This part lines up two vacuum flanges, holds them 3.9 mm apart and carries the O-ring that seals between them. Measured from the ring's axis and mid-plane, the flange faces lie 1.95 mm to each side, and each flange has a recess 83 mm across and 4.5 mm deep. The fitted O-ring has a 5.2 mm cord on a 93.8 mm centre circle at mid-plane. It is stretched on by hand, must stay put in handling, and needs free space outside it to bulge. The flange bores must agree within 0.5 mm, and the opening must pass 450 l/s of air in molecular flow. Bolts press the flanges together with up to 50 kN. The part sees air, nitrogen and argon down to 1e-8 mbar, bakes at 180 °C, is reused many times and may be fitted either way up; 1,500 are needed a year.

Two flanges to centre and one gap to hold give a T-shaped section: a sleeve whose ends enter the recesses, and a rib that stops the faces. The ends are alike, so either way up works.

Lips of 82.7 mm leave 0.15 mm all round, so the bores differ by 0.3 mm at most. They are 2.05 mm high and cannot reach the recess's floor. The 80 mm bore passes about 530 l/s and leaves a 1.35 mm wall.

The rib is 3.9 mm thick and 90 mm across. Its flat of 896 mm² carries 50 kN at 56 MPa, easy for stainless 304, which also stands repeated handling. A round seat 0.7 mm deep holds the cord. Its 3.55 mm mouth just leaves room for 0.15 mm rounded edges, which spare the flanges.

I turn it from hollow bar in two chuckings, since 1,500 a year pays for no die, then deburr, passivate and clean it.

The part in build123d (millimetres):

```python
"""Centering ring."""

from build123d import *

BORE_D = 80
LIP_D = 82.7
HEIGHT = 8
RIB_D = 90
RIB_T = 3.9  # the flanges' metal stop
RIB_EDGE_R = 0.15  # so that the rib does not mark the flanges
SEAT_D = 88.6  # root of the O-ring's seat
ROOT_R = 0.2  # at the foot of each lip, small so that the flange reaches the rib
LEAD_IN = 0.2
CORD = 5.2  # the O-ring's, as thinned by its stretch into the seat; the two flanges squeeze it by 25%, down to the rib
SEAL_D = SEAT_D + CORD

with BuildPart() as ring:
    with BuildSketch(Plane.XZ) as section:
        with Locations((BORE_D / 2, 0)):
            Rectangle((LIP_D - BORE_D) / 2, HEIGHT, align=(Align.MIN, Align.CENTER))
            chamfer(section.vertices(), LEAD_IN)
            Rectangle((RIB_D - BORE_D) / 2, RIB_T, align=(Align.MIN, Align.CENTER))
        roots = section.vertices().group_by(Axis.X)[-2].sort_by(Axis.Y)[1:-1]
        fillet(roots, ROOT_R)
        fillet(section.vertices().group_by(Axis.X)[-1], RIB_EDGE_R)
        with Locations((SEAL_D / 2, 0)):  # hollow seat
            Circle(CORD / 2, mode=Mode.SUBTRACT)
    revolve(axis=Axis.Z)

result = ring.part
```
